- Carries the gripper's rotary drive at the end of a palletizing robot, and is held level by a rod.
- Datum: wrist pivot. X is backward, Z up, depth from the arm's mid-plane.
- Pivot: a fixed shaft through the forearm tip, which is 136 mm wide. Each end has a 40 x 68 x 19 mm tapered bearing.
- Vertical drive axis at X = -238. The reducer hangs below from a face at Z = -130, with a 160 mm spigot and sixteen M8 on a 175 mm circle.
- The motor stands above at Z = -88, with a 110 mm spigot and four M8 on a 145 mm circle.
- Levelling rod: a 40 mm pin at (-285, 250). The rod's inner face is at depth 121.
- Junction box: on the far side, held by two M6 at (-120, -88) and (-60, -88), on bosses that end at depth -121.
- Zero of the drive: set by an 8 mm pin through the floor at X = -122, depth 0, into the gripper.
- Loads: 113 kg below the reducer, 4 kN from the rod.
- One kilogram here costs the elbow 12 N m.
- 200 a year.

Mass matters more here than anywhere else on the arm, so the frame is aluminium A356. It is sand cast and then machined where bearings, motor and reducer seat.

Two cheeks straddle the forearm with 3 mm each side, and each holds one bearing, a seal and a cap. A floor joins them and carries the drive. Motor and reducer locate in bores on one axis, from opposite sides of this 42 mm thick floor, so the input gear runs true.

Only the near cheek rises to the levelling pin, because the rod runs on that side. It is a 36 mm thick triangle with a window, so the rod's force runs along its edges. The far cheek stays low.

The pin is pressed into a boss and drawn home by a screw from behind. Grease for the drive enters on the near side and vents on the far side.

The model, in CadQuery:

```python
"""Wrist frame, drawn from the wrist pivot with X backward, Y up (the brief's Z) and Z the depth, positive on the near side."""

import math
import cadquery as cq

MAST = (-285, 250)  # wrist pivot to the levelling pin
FLANGE = (-238, -206)  # wrist pivot to the tool face
DRAFT, LEAD_IN = 1.5, 1
CORD_NEST = 2.7
CUP_GRIP = 0.025
ZERO_PIN = 8  # each axis is mastered in the pose as drawn, by a pin through two reamed holes
PITCH = {3: 0.5, 4: 0.7, 5: 0.8, 6: 1, 8: 1.25, 10: 1.5, 12: 1.75, 16: 2, 20: 2.5, 24: 3}
CLEAR = {3: 3.4, 4: 4.5, 5: 5.5, 6: 6.6, 8: 9, 10: 11, 12: 13.5, 16: 17.5, 24: 28}
HEAD = {3: 5.5, 4: 7, 5: 8.5, 6: 10, 8: 13, 10: 16, 12: 18, 16: 24}
SMALL_MOTOR = dict(frame=130, spigot=110, bolts=(145, 4, 45), screw=8, flange=12, shaft=22, reach=55, key=8, draw=8, plugs=(23, 20))
EYE_R, EYE_WIDE, EYE_GAP, EYE_LIP = 52, 66, 3, 9
EYE_BEARING, EYE_SEAL = (40, 68, 19), (48, 62, 7)  # 32008
SEAL_LIP, SEAL_LIP_BORE = 1.5, 57  # the shoulder that an eye's seal is pressed onto
PIN_D = 40
PIN_DEEP = 38
PIN_SCREW = 49
CAP_T = 8
CAP_SPIGOT = 11
CAP_BOLTS = (82, 6, 30)
BEAM_FACE = 68
UPPER_ROD_DEPTH = 154
WRIST_UNDER, WRIST_SEAT, WRIST_FLOOR = -130, -112, -88
WRIST_PILOT = 160
WRIST_BOLTS = (175, 16, 11.25)
LUG_IN = BEAM_FACE + EYE_GAP
LUG_OUT = LUG_IN + EYE_LIP + EYE_BEARING[2] + CAP_SPIGOT
FLANGE_ZERO = (116, 0)


def radial(centre, length, angle):
    return centre[0] + length * math.cos(math.radians(angle)), centre[1] + length * math.sin(math.radians(angle))


def plus(a, b):
    return a[0] + b[0], a[1] + b[1]


def circle_of(bolts, centre=(0, 0)):
    across, count, first = bolts
    return [radial(centre, across / 2, first + 360 * k / count) for k in range(count)]


def around(x, y, r):
    """A node of an outline that wraps a boss."""
    return x, y, 0, r


def outline(sheet, *nodes):
    """A loop of lines and arcs on a workplane, anticlockwise through corners (x, y, radius) and bosses (see around)."""
    nodes = [(*n, 0, 0)[:4] for n in nodes]
    runs = []
    for a, b in zip(nodes, nodes[1:] + nodes[:1]):
        span = cq.Vector(b[0] - a[0], b[1] - a[1])
        angle = math.atan2(span.y, span.x) - math.asin((b[3] - a[3]) / span.Length)
        way = cq.Vector(math.cos(angle), math.sin(angle))
        out = cq.Vector(way.y, -way.x)
        runs.append([cq.Vector(*a[:2]) + out * a[3], cq.Vector(*b[:2]) + out * b[3], way])
    for node, before, after in zip(nodes, runs[-1:] + runs, runs):
        if node[2]:
            back = node[2] * math.tan(before[2].getAngle(after[2]) / 2)
            before[1], after[0] = before[1] - before[2] * back, after[0] + after[2] * back
    sheet = sheet.moveTo(runs[0][0].x, runs[0][0].y)
    for run, node, after in zip(runs, nodes[1:] + nodes[:1], runs[1:] + runs[:1]):
        sheet = sheet.lineTo(run[1].x, run[1].y)
        if node[2] or node[3]:
            sheet = sheet.tangentArcPoint((after[0].x, after[0].y), relative=False)
    return sheet.close()


def prism(nodes, low, high):
    return outline(cq.Workplane(origin=(0, 0, low)), *nodes).extrude(high - low)


def slab(nodes, low, high, edge=(0, 0), parting=0, draft=DRAFT):
    """An outline drawn out from its parting with draft both ways; edge: the radii at its low and high rim."""
    parting = min(max(parting, low), high)
    body = cq.Workplane()
    for end, r, rim in ((low, edge[0], "<Z"), (high, edge[1], ">Z")):
        if end != parting:
            half = outline(cq.Workplane(origin=(0, 0, parting)), *nodes).extrude(end - parting, taper=draft)
            body = body.union(half.faces(rim).edges().fillet(r) if r else half)
    return body


def turned(*profile):
    """A solid about Z from (diameter, z) or (diameter, z, corner radius)."""
    return outline(cq.Workplane("XZ"), *[(p[0] / 2, *p[1:]) for p in profile]).revolve(360, (0, 0, 0), (0, 1, 0))


def rod(d, low, high, at=(0, 0)):
    return cq.Workplane(origin=(*at, min(low, high))).circle(d / 2).extrude(abs(high - low))


def boss(at, d, low, high, parting=0):
    """A round pad with draft away from the parting."""
    heights = sorted({low, min(max(parting, low), high), high})
    root = min(abs(z - parting) for z in heights)
    sides = [(d - 2 * (abs(z - parting) - root) * math.tan(math.radians(DRAFT)), z) for z in heights]
    return turned((0, low), *sides, (0, high)).translate((*at, 0))


def bore(d, mouth, floor, at=(0, 0), lead=LEAD_IN):
    """The room of a machined seat, with a lead-in at its mouth."""
    way = math.copysign(lead, floor - mouth)
    return turned((0, mouth), (d + 2 * lead, mouth), (d, mouth + way), (d, floor), (0, floor)).translate((*at, 0))


def tapped(size, spots, mouth, end):
    """The rooms of blind tapped holes: the thread, three pitches of tap drill beyond it, and the drill's point."""
    way, core = math.copysign(1, end - mouth), size - PITCH[size]
    floor = end + way * 3 * PITCH[size]
    hole = turned((0, mouth), (size, mouth), (size, end), (core, end), (core, floor), (0, floor + way * 0.18 * core)).val()
    return cq.Workplane().pushPoints(spots).eachpoint(lambda loc: hole.moved(loc))


def sunk(size, at, mouth, seat, end):
    """The room of a counterbored hole for a socket screw."""
    hole = turned((0, mouth), (HEAD[size] + 1, mouth), (HEAD[size] + 1, seat), (CLEAR[size], seat), (CLEAR[size], end), (0, end))
    return hole.translate((*at, 0))


def port(at, face, end):
    """The room of a spot-faced M8 grease port."""
    way = math.copysign(1, end - face)
    room = turned((0, face - way), (14, face - way), (14, face + way), (8, face + way), (8, face + 10 * way), (8 - PITCH[8], face + 10 * way), (8 - PITCH[8], end), (0, end))
    return room.translate((*at, 0))


def blend(body, radius, shape):
    """Adds a shape to a body, with a cast fillet where they meet."""

    def shared(edge):
        middle = cq.Vertex.makeVertex(*edge.positionAt(0.5).toTuple())
        return middle.distance(shape.val()) < 0.01 and middle.distance(body.val()) < 0.01

    return body.union(shape).edges().filter(shared).fillet(radius)


def cut_eye(body, at, inner, outer, bolts=CAP_BOLTS):
    """The seats of a capped pivot: lip seal, bearing cup and the cap's screws."""
    way = math.copysign(1, outer - inner)
    lip = inner + way * EYE_LIP
    return (
        body.cut(bore(EYE_BEARING[1] - CUP_GRIP, outer, lip, at, CORD_NEST))
        .cut(bore(EYE_SEAL[1], lip, inner + way * SEAL_LIP, at))
        .cut(rod(SEAL_LIP_BORE, inner - way * 2, outer, at))
        .cut(tapped(6, circle_of(bolts, at), outer, outer - way * 14))
    )


def cut_pin_seat(body, at, face, back):
    """The bore of a levelling pin, and its screw from behind."""
    return body.cut(bore(PIN_D, face, face - PIN_DEEP - 1, at)).cut(sunk(12, at, back - 1, face - PIN_SCREW, face))


def upright(shape):
    """Stands a shape upright: its X is backward, its Y toward the far side, its Z up."""
    return shape.rotate((0, 0, 0), (1, 0, 0), -90)


MAST_FACE, MAST_BACK = UPPER_ROD_DEPTH - EYE_WIDE / 2 - EYE_GAP, 56
AXIS_4, WRIST_PAD = (FLANGE[0], 0), (134, 42)  # the motor pad's side and corner
JUNCTION_SCREWS, JUNCTION_FACE = [(-120, -88), (-60, -88)], -LUG_OUT - CAP_T - 3
WRIST_NIPPLE, WRIST_PORT_END = (-270, -106), 40  # grease goes in on the near side and out on the far side


def wrist_chamber():
    room = turned((0, -160), (WRIST_PILOT - 7, -160), (WRIST_PILOT - 10, WRIST_SEAT - 4, 3), (102, WRIST_SEAT - 4), (100, -70), (0, -70))
    return upright(room.translate((*AXIS_4, 0)))


def wrist_block(side, corner, high):
    """A square block with round corners, that stands on the motor pad's root."""
    block = cq.Workplane().box(side, high, side, centered=(True, False, True)).edges("|Y").fillet(corner)
    return block.translate((AXIS_4[0], WRIST_FLOOR - 2, 0))


def wrist_frame_skin():
    face, middle = LUG_OUT - 3, 88
    side = [(-317, -127, 16), (-92, -127, 80), (30, -64, 40), around(0, 0, 56), (-62, 68, 60), (-215, 196, 70), around(*MAST, 44), (-317, 190, 40)]
    window = [(-260, -66, 10), (-205, -66, 20), (-86, 4, 14), (-260, 158, 12)]
    cheek = [(-317, -127, 16), (-92, -127, 80), (30, -64, 40), around(0, 0, 56), (-90, -6, 60), (-200, -66, 30), (-317, -66, 12)]
    web = [(-315, -125, 14), (-92, -125, 80), (-20, -88, 5), (-26, -74, 5), (-130, -100, 12), (-136, -68, 6), (-315, -68, 6)]

    frame = slab(side, LUG_IN, face, (8, 9), middle)
    for span in ((LUG_IN - 1, middle), (middle, face + 1)):
        frame = frame.cut(slab(window, *span, parting=middle, draft=-6))
    rims = [e for f in frame.faces("|Z").vals() for w in f.innerWires() for e in w.Edges()]
    frame = frame.newObject(rims).fillet(7)

    frame = (
        frame.union(slab(cheek, -face, -LUG_IN, (9, 8), -middle))
        .union(prism(web, -middle, middle))
        .union(upright(turned((0, WRIST_UNDER), (198, WRIST_UNDER), (206, -70, 6), (0, -70)).translate((*AXIS_4, 0))))
        .union(boss((0, 0), 2 * EYE_R + 2, middle, LUG_OUT))
        .union(boss((0, 0), 2 * EYE_R + 2, -LUG_OUT, -middle))
    )
    frame = blend(frame, 8, boss(MAST, 94, MAST_BACK, MAST_FACE, middle))

    nipple = [around(*WRIST_NIPPLE, 12), *[(*plus(WRIST_NIPPLE, (x, 18)), 4) for x in (24, -24)]]
    frame = frame.union(slab(nipple, middle, LUG_OUT, (0, 2))).union(boss(WRIST_NIPPLE, 22, -LUG_OUT, -middle))
    for at in JUNCTION_SCREWS:
        frame = frame.union(boss(at, 22, JUNCTION_FACE, -middle))
    return frame.cut(wrist_block(138, 12, 40)).union(wrist_block(*WRIST_PAD, 2))


def make_wrist_frame():
    frame = wrist_frame_skin().cut(wrist_chamber())
    for s in (1, -1):
        frame = cut_eye(frame, (0, 0), s * LUG_IN, s * LUG_OUT, (*CAP_BOLTS[:2], 0))
    frame = cut_pin_seat(frame, MAST, MAST_FACE, MAST_BACK)
    frame = frame.cut(tapped(6, JUNCTION_SCREWS, JUNCTION_FACE, JUNCTION_FACE + 14))
    frame = frame.cut(upright(rod(ZERO_PIN, WRIST_UNDER, WRIST_FLOOR, plus(AXIS_4, FLANGE_ZERO))))
    for s in (1, -1):
        frame = frame.cut(port(WRIST_NIPPLE, s * LUG_OUT, s * WRIST_PORT_END))
    return (
        frame.cut(upright(bore(WRIST_PILOT, WRIST_UNDER, WRIST_SEAT, AXIS_4, CORD_NEST)))
        .cut(upright(bore(SMALL_MOTOR["spigot"], WRIST_FLOOR, WRIST_SEAT, AXIS_4, CORD_NEST)))
        .cut(upright(tapped(8, circle_of(WRIST_BOLTS, AXIS_4), WRIST_UNDER, WRIST_UNDER + 19)))
        .cut(upright(tapped(8, circle_of(SMALL_MOTOR["bolts"], AXIS_4), WRIST_FLOOR, WRIST_FLOOR - 15)))
    )


result = make_wrist_frame()
```
